Design the post that holds up an electronics tray inside a mobile robot. Four are used in each robot, so 1,200 a year.

The post stands on a 6 mm steel base plate and carries a 2 mm steel tray whose underside is 170 mm higher. Plate and tray each have a 6.6 mm hole on the post's axis, reached from below the plate and from above the tray. Batteries, swinging motor arms and cable grommets leave a clear radius of 14 mm round that axis.

The four posts share a tray load of about 2 kg. The upper ends of two 5.9 kg batteries are also tied to the tray. If the robot is knocked over and lies flat, that makes about 8 kg pulling sideways at the top. A fitter must be able to tighten both ends without the post turning. The space is dry but not sealed.

The length is given, 170 mm. What remains is a section that a spanner can hold and a thread at each end. Hexagon bar of 6061-T6, 14 mm across flats, gives both with no milling: the bar is cut to length, faced, drilled and tapped in a lathe. Its corners reach 8.1 mm from the axis, well inside the 14 mm.

Each end has an M6 thread 16 mm deep. An M6 x 16 screw enters 10 mm through the base plate and 14 mm through the tray, so one screw length serves both ends and doesn't bottom.

Lying flat, each post takes 8 x 9.81 / 4 = 20 N at its top. Treated as a plain cantilever, that is 20 x 170 = 3,400 N mm on about 280 mm³: 12 MPa. Aluminium needs no coating here.

The part in build123d (millimetres):

```python
"""Tray post."""

from build123d import *

BASE_T = 6
CASTOR_H = 70
DECK = CASTOR_H + BASE_T
BATTERY = (181, 77, 167)
MAT_T = 1
POST_FLATS = 14
POST_TAP = 16
PAD_SQUEEZED = 4
CLAMP_Z = DECK + MAT_T + BATTERY[2] + PAD_SQUEEZED
TRAY_T = 2
TRAY_Z = CLAMP_Z - TRAY_T
length = TRAY_Z - DECK

with BuildPart() as post:
    with BuildSketch():
        RegularPolygon(POST_FLATS / 2, 6, major_radius=False)
    extrude(amount=length)
    with Locations(Plane.XY.offset(length), -Plane.XY):
        Hole(3, POST_TAP)

result = post.part
```
